Joins shank, calf actuators and ankle of an exoskeleton's right leg. Sizes are from the ankle's pitch axis (back, up) and the foot's middle (outward).
- Calf box: its side lies 72 outward. Five M5: 81 back at 34, 110 and 195 up; 100 and 128 back at 214 up. Two 5 mm dowels, 81 back, at 72 and 152 up, are kept in the arm. The box also needs this side closed.
- Shank slider, outside: a tongue 44 × 95, centred 127 back, from 76 to 171 up, ends 87 outward. Four M8, 115 and 139 back, at 90 and 137 up.
- Ankle pin: flange 58 × 8, flush at 90 outward, eight M5 on a 42 circle. The ankle link turns from 92 outward; on the stop pin's side, from 49 off the axis, it also bends inward past the arm to the heel, 46 high.
- An 8 mm stop pin in the link, at radius 38, below and behind the axis, reaches in to 84; travel 29 degrees with overrun.
- Peak loads: 3.1 kN along the shank from the box, 431 N m of sideways bending at the pin.
- 30 a year.

Everything bolts to one side or the other of a flat space, so the arm is a plate, 18 mm thick, milled from 7075 and anodised. The pin's flange settles the thickness: sunk 8 mm, it leaves 10 mm of thread for its eight M5 screws, which hold 431 N m.

The outline runs from a round eye at the ankle up to a broad panel, which closes the calf box and saves a separate wall. Pockets from the inner face leave webs of 5 to 7 mm there, thinner only where the tongue's seat overlaps one.

The shank's tongue sits in a 3 mm deep seat, so its edges take the thrust along the leg. Its M8 heads are sunk into the inner face, clear of the box. The calf box's dowels are pressed into through holes. If its screws slip, one dowel carries 3.1 kN at 158 MPa.

The end stop needs no extra piece: a 9 mm wide groove in the outer face catches the link's pin. With the toes down, the link's upper edge comes close to the arm's underside, which therefore lies only 1 mm below the axis between calf box and eye. That leaves a gap of 0.7 mm at the groove's end; were the underside 1 mm lower, the two would overlap there by 0.3 mm, and the link would strike the arm before its pin is caught.

The part in build123d (millimetres):

```python
"""Right ankle arm."""

import math
from collections import namedtuple
from functools import cache
from build123d import *

OBLIQUE = 38  # the inversion axis rises toward the toes
AXES = {"hip abduction": (-10, 17), "hip rotation": (-10, 20), "hip flexion": (-15, 115), "knee": (0, 110), "ankle pitch": (-9, 16), "ankle inversion": (-18, 18)}
OVERRUN = 2
SLEEVE_MID = -127
SLIDER_Z = (76, 171)
ARM_Y, ARM_R = (72, 90), 40
CALF_X, CALF_HALF, CALF_Z = (-86, -76), 72, (18, 221)
CALF_COVER = (-186, -70.5, 14, 255)
MOTOR_SHELF = 14
PIVOT_Z = (2, 34)
CARRIER = 18
PIN_FLANGE = (58, 8, 42)
PITCH_PIN, PITCH_PIN_R, PITCH_PIN_IN = (8, 24), 38, 16  # the pitch stop, in a groove of the arm
CUT = Mode.SUBTRACT
X, Y, Z = Vector(1, 0, 0), Vector(0, 1, 0), Vector(0, 0, 1)


def spot(at, z=Z, x=None):
    """A place whose Z axis points along z."""
    return Plane(origin=at, z_dir=z, x_dir=x or (Z if abs(Vector(z).X) > 0.9 else X)).location


def flat(v):
    return v.X, v.Y


def polar(r, angle):
    return flat(Vector(r, 0).rotate(Axis.Z, angle))


def ring_of(count, pcd, z, start=0, way=Z):
    return [spot(Vector(pcd / 2, 0, z).rotate(Axis.Z, start + 360 * k / count), way) for k in range(count)]


def corner(a, b, c, r):
    """Start, middle and end of the arc that rounds corner b."""
    u, v = (a - b).normalized(), (c - b).normalized()
    half = math.radians(u.get_angle(v)) / 2
    return b + u * (r / math.tan(half)), b + (u + v).normalized() * (r / math.sin(half) - r), b + v * (r / math.tan(half))


def joined(turns):
    """A face from arcs and sharp corners, with straight lines between them."""
    edges = []
    for this, after in zip(turns, turns[1:] + turns[:1]):
        if len(this) == 3:
            edges.append(Edge.make_three_point_arc(*this))
        if (after[0] - this[-1]).length > 1e-4:
            edges.append(Edge.make_line(this[-1], after[0]))
    return Face(Wire(edges))


def outline(*corners):
    """A polygon of corners (u, v) or (u, v, radius)."""
    p = [Vector(c[:2]) for c in corners]
    return joined([corner(p[k - 1], p[k], p[(k + 1) % len(p)], c[2]) if len(c) > 2 and c[2] else (p[k],) for k, c in enumerate(corners)])


def tangents(circles):
    """The angle at which a line that runs anticlockwise round circles leaves each."""
    return [math.atan2(b[1] - a[1], b[0] - a[0]) - math.pi / 2 - math.asin(max(-1, min(1, round((b[2] - a[2]) / math.dist(a[:2], b[:2]), 12)))) for a, b in zip(circles, circles[1:] + circles[:1])]


def belted(*circles):
    """The outline that runs anticlockwise round circles (u, v, radius); it passes outside those of negative radius."""
    ways, turns = tangents(circles), []
    for k, (u, v, r) in enumerate(circles):
        sweep = (ways[k] - ways[k - 1]) % math.tau - math.tau * (r < 0)
        turns.append(tuple(Vector(u + r * math.cos(t), v + r * math.sin(t)) for t in (ways[k - 1] + sweep * f for f in ((0, 0.5, 1) if r else (0,)))))
    return joined(turns)


def oblong(u0, u1, v0, v1, r=0):
    return outline((u0, v0, r), (u1, v0, r), (u1, v1, r), (u0, v1, r))


def prism(axis, sketch, start, end, edge=0, bevel=0, ends=(0, 1)):
    """A sketch in (y, z), (x, z) or (x, y), drawn out along X, Y or Z; edge rounds and bevel chamfers the rims at its low (0) and high (1) end."""
    plane, way = {"X": (Plane.YZ, X), "Y": (Plane.XZ, Y), "Z": (Plane.XY, Z)}[axis]
    solid = Solid.extrude(Pos(way * min(start, end)) * plane.location * sketch, way * abs(end - start))
    if edge or bevel:
        faces = solid.faces().sort_by(Axis((0, 0, 0), way))
        rims = [e for k in ends for e in faces[-k].outer_wire().edges()]
        solid = solid.fillet(edge, rims) if edge else solid.chamfer(bevel, None, rims)
    return solid


def pad(axis, sketch, start, end, mode=Mode.ADD, **rims):
    add(prism(axis, sketch, start, end, **rims), mode=mode)


def pocket(axis, sketch, start, end, **rims):
    pad(axis, sketch, start, end, CUT, **rims)


def lathed(profile):
    """A solid of revolution about Z from corners (radius, z)."""
    return Solid.revolve(Plane.XZ.location * outline(*profile), 360, Axis.Z)


def holes(spots, profile, frame=Location()):
    with Locations(*(frame * s for s in spots)):
        add(lathed([(0, profile[0][1]), *profile] + [(0, profile[-1][1])] * bool(profile[-1][0])), mode=CUT)


def drilled(spots, d, depth, frame=Location()):
    holes(spots, [(d / 2, 0), (d / 2, -depth)], frame)


def bored(spots, d, depth, frame=Location(), lead=0.5):
    """A flat-bottomed seat with a lead-in."""
    holes(spots, [(d / 2 + lead, 0), (d / 2, -lead), (d / 2, -depth)], frame)


def blind(d, depth, core, further):
    """A tapped or reamed hole, with what its drill leaves beyond it."""
    return [(d / 2, -depth), (core / 2, -depth), (core / 2, -depth - further), (0, -depth - further - core / 2 * math.tan(math.radians(20)))]


def tapped(spots, d, depth, frame=Location()):
    holes(spots, [(d / 2, 0), *blind(d, depth, d - PITCH[d], 2 * PITCH[d])], frame)


def turned_over(spots):
    return [s * Rot(180, 0, 0) for s in spots]


PITCH = {3: 0.5, 4: 0.7, 5: 0.8, 6: 1, 8: 1.25, 10: 1.5, 16: 1.5}
CLEARANCE = {2.2: 2.7, 3: 3.4, 4: 4.5, 4.2: 4.8, 5: 5.5, 6: 6.6, 8: 9}
HEAD = {3: 5.5, 4: 7, 5: 8.5, 6: 10, 8: 13}
LONG_DOWEL = (5, 20)
DOWEL_PRESS = round(LONG_DOWEL[0] - 0.02, 2)  # a through hole that keeps its dowel
Screws = namedtuple("Screws", "kind d length grip spots")  # spots lie under the heads; grip: from there to the piece with the thread


def clear(screws, sink=0, frame=Location()):
    """Clearance holes, countersunk or with a counterbore of depth sink."""
    r, head = CLEARANCE[screws.d] / 2, {"cap": HEAD.get(screws.d, 0) / 2 + 0.5, "button": screws.d + 0.25, "sunk": 1.12 * screws.d}.get(screws.kind)
    top = [(head, 0), (r, r - head)] if screws.kind == "sunk" else [(head, sink), (head, 0), (r, 0)] if sink else [(r, 0)]
    holes(screws.spots, [*top, (r, -screws.grip)], frame)


def tap(screws, through=0, frame=Location()):
    """The threads for these screws: blind, or through that thickness."""
    mouths = [s * Pos(0, 0, -screws.grip) for s in screws.spots]
    if through:
        drilled(mouths, screws.d, through, frame)
    else:
        tapped(mouths, screws.d, screws.length - screws.grip + 1.5 * PITCH[screws.d], frame)


PITCH_PIVOT = spot((0, ARM_Y[1], 0), Y, X)
SLIDER_SCREWS = Screws("cap", 8, 20, 6, [spot((SLEEVE_MID + x, ARM_Y[1] - 9, z), -Y) for x in (-12, 12) for z in (SLIDER_Z[0] + 14, SLIDER_Z[1] - 34)])
SLIDER_TONGUE = (SLEEVE_MID - 22, SLEEVE_MID + 22, SLIDER_Z[0], SLIDER_Z[1], 6)
CALF_EDGE = [(sum(CALF_X) / 2, z) for z in (34, 110, 195)]
SHELF_EDGE = [(x, CALF_Z[1] - MOTOR_SHELF / 2) for x in (-100, -128)]
CALF_SCREWS = Screws("cap", 5, 20, 10, [spot((x, ARM_Y[0] + 10, z), Y) for x, z in CALF_EDGE + SHELF_EDGE])
CALF_DOWELS = [spot((sum(CALF_X) / 2, CALF_HALF, z), Y) for z in (72, 152)]  # the lower places the calf box; the upper, in a slot, keeps it from turning
PIN_SCREWS = Screws("cap", 5, 12, 2.8, ring_of(8, PIN_FLANGE[2], 2.8 - PIN_FLANGE[1], 22.5))
PITCH_PIN_PLACE = spot((-PITCH_PIN_R, ARM_Y[1] + PIVOT_Z[0], 0), -Y)  # in the ankle link's frame, which is tilted by OBLIQUE


def overrun(axis):
    """The angles at which a joint's stops are drawn; a pin's play in its groove makes up the rest."""
    return [end + a * (OVERRUN - 0.5) for end, a in zip(AXES[axis], (-1, 1))]


def stop_groove(r, pin, first, last):
    half = (pin + 1) / 2
    return belted((*polar(r, first), half), (0, 0, r + half), (*polar(r, last), half), (0, 0, half - r))


def pivot_carrier(frame):
    """The seat and the threads for an ankle pin's flange."""
    bored([Location()], *PIN_FLANGE[:2], frame)
    tap(PIN_SCREWS, CARRIER, frame)


@cache
def make_left_ankle_arm():
    """The calf box's outer wall, which runs forward and down to the ankle's pitch axis."""
    rear, top = CALF_COVER[0], CALF_Z[1]
    lobe, (first, last) = PITCH_PIN_R + 8, (180 + OBLIQUE + end for end in overrun("ankle pitch"))
    under = math.sqrt((lobe + 10) ** 2 - 11 ** 2)  # the underside, 1 below the axis, clears the link at the toes-down stop
    x0, x1, z0, z1, r = SLIDER_TONGUE
    with BuildPart() as part:
        pad("Y", belted((0, 0, ARM_R), (-32, 158, -40), (-78, top - 6, 6), (rear + 6, top - 6, 6), (rear + 6, CALF_COVER[2] + 6, 6), (-104, CALF_COVER[2] - 14, -14), (-76, 9, 10), (-under, -11, -10), (0, 0, lobe), (*polar(PITCH_PIN_R, last + 6), 8)), *ARM_Y, bevel=1, ends=[1])
        pocket("Y", oblong(x0 - 0.05, x1 + 0.05, z0 - 0.05, z1 + 0.05, r + 0.05), ARM_Y[1] - 3, ARM_Y[1])
        pocket("Y", outline((-66, 10, 7), (-22, 34, 7), (-66, 112, 7)), ARM_Y[0], ARM_Y[1] - 6)
        pocket("Y", oblong(rear + 8, -154, 26, top - 12, 7), ARM_Y[0], ARM_Y[1] - 5)
        pocket("Y", oblong(-146, -92, 162, top - 18, 7), ARM_Y[0], ARM_Y[1] - 7)
        pocket("Y", oblong(-146, -92, 26, 68, 7), ARM_Y[0], ARM_Y[1] - 5)
        clear(SLIDER_SCREWS, ARM_Y[1] - ARM_Y[0] - 9)
        clear(CALF_SCREWS, ARM_Y[1] - ARM_Y[0] - CALF_SCREWS.grip)
        drilled(turned_over(CALF_DOWELS), DOWEL_PRESS, ARM_Y[1] - ARM_Y[0])
        pivot_carrier(PITCH_PIVOT)
        pocket("Y", stop_groove(PITCH_PIN_R, PITCH_PIN[0], first, last), PITCH_PIN_PLACE.position.Y - PITCH_PIN[1] + PITCH_PIN_IN - 0.5, ARM_Y[1])
    return part.part


part = make_left_ankle_arm()

with BuildPart() as other:
    add(part)
    mirror(about=Plane.XZ, mode=Mode.REPLACE)

result = other.part
```
